- Five cables hang in a loop that rolls each time a lift rises 60 mm. At three places they must be gripped, so that the loop moves and the ends don't.
- Cable diameters and places, from the clamp's middle: 7 mm at −12.5; 4 mm at −5; 3 mm at +0.5; 5 mm at +6.5; 5 mm at +13.5.
- Each mounting face is flat steel, at least 56 mm wide, with two M4 threads 44 mm apart.
- The load is the cables' own weight and the loop's gentle pull. Jackets must not be cut.
- Indoors, dusty, near motors.
- Three clamps a carrier, 2,000 carriers a year.

Each clamp is two jaws face to face. The grooves lie on the same lanes when one jaw is turned over, so a single moulding makes both halves. That is 12,000 pieces a year from one small mould. PA6 is tough, and gentler on a jacket than cut sheet metal.

The jaw is 54 × 10 × 6 mm with round ends. Each groove is centred 0.25 mm beyond the mating face, so a closed pair is 0.5 mm tighter than each cable. It grips all five, but the thinnest hardest: 0.5 mm is 7% of the 7 mm cable and 17% of the 3 mm one.

Left sharp, the grooves' edges at the ribs' sides could cut a jacket, as the loop works the squeezed cables against the outer ones at every lift. So the outer edges are rounded to a radius of 0.5 mm. The inner ones, where the cables lie still, get 0.2 mm, as the 7 mm groove runs only 0.25 mm above the pocket's floor.

A pocket 36 × 5 mm and 3.5 mm deep leaves two ribs and a floor, each about 2.5 mm thick, so the part cools evenly. The ends stay solid round the 4.5 mm screw holes. Sides, pocket and holes have 1° of draft.

CAD program (FreeCAD, mm):

```python
"""Clamp jaw. Lies on its back; its two ribs have a groove for each cable."""

import math
import FreeCAD as App
import Part
from FreeCAD import Vector


def rise(run, angle):
    return run * math.tan(math.radians(angle))


SIDES = (-1, 1)
CLEAR = {3: 3.4, 4: 4.5, 5: 5.5, 6: 6.6, 8: 9, 12: 13}
DRAFT = 1
LOOP_LANES = {"winding": (7, -12.5), "brake": (4, -5), "switch": (3, 0.5), "camera": (5, 6.5), "encoder": (5, 13.5)}  # each cable's diameter, and its place in a clamp
JAW, JAW_CORE, JAW_SCREW, JAW_SQUEEZE = (54, 10, 6), (36, 5, 3.5), 22, 0.5  # two grooved jaws make a clamp; shut, they are so much closer than the cable is thick
JAW_RIMS = (0.5, 0.2)  # radii of each groove's outer and inner edges; the cables flex at the outer ones


def outline(arcs):
    """Closed wire of the arcs, in order, with straight lines between them."""
    edges = []
    for arc, following in zip(arcs, arcs[1:] + arcs[:1]):
        edges.append(arc.toShape())
        edges.append(Part.LineSegment(arc.EndPoint, following.StartPoint).toShape())
    return Part.Wire(edges)


def slot(length, width, z):
    r = width / 2
    x = length / 2 - r
    return outline([
        Part.Arc(Vector(k * x, -k * r, z), Vector(k * (x + r), 0, z), Vector(k * x, k * r, z))
        for k in (1, -1)
    ])


def rounded_rectangle(length, width, radius, z):
    arcs = []
    for start, kx, ky in ((0, 1, 1), (90, -1, 1), (180, -1, -1), (270, 1, -1)):
        centre = Vector(kx * (length / 2 - radius), ky * (width / 2 - radius), z)
        angles = [math.radians(start + turn) for turn in (0, 45, 90)]
        arcs.append(Part.Arc(*[centre + Vector(radius * math.cos(a), radius * math.sin(a), 0) for a in angles]))
    return outline(arcs)


inset = rise(JAW[2], DRAFT)
part = Part.makeLoft([
    slot(JAW[0], JAW[1], 0),
    slot(JAW[0] - 2 * inset, JAW[1] - 2 * inset, JAW[2]),
], True, True)

inset = rise(JAW_CORE[2], DRAFT)
core = Part.makeLoft([
    rounded_rectangle(JAW_CORE[0] - 2 * inset, JAW_CORE[1] - 2 * inset, 0.5 - inset, JAW[2] - JAW_CORE[2]),
    rounded_rectangle(JAW_CORE[0], JAW_CORE[1], 0.5, JAW[2]),
], True, True)
part = part.cut(core)

for k in SIDES:
    part = part.cut(Part.makeCone(CLEAR[4] / 2, CLEAR[4] / 2 + rise(JAW[2], DRAFT), JAW[2], Vector(k * JAW_SCREW, 0, 0)))

for d, lane in LOOP_LANES.values():
    part = part.cut(Part.makeCylinder(d / 2, 2 * JAW[1], Vector(lane, -JAW[1], JAW[2] + JAW_SQUEEZE / 2), Vector(0, 1, 0)))

for pick, r in zip((max, min), JAW_RIMS):  # of a groove's edges, the farthest from the jaw's middle line, then the nearest
    grooves = [f for f in part.Faces if isinstance(f.Surface, Part.Cylinder)]
    part = part.makeFillet(r, [pick(groove.Edges, key=lambda e: abs(e.CenterOfMass.y)) for groove in grooves])

result = part
Part.show(result)
```
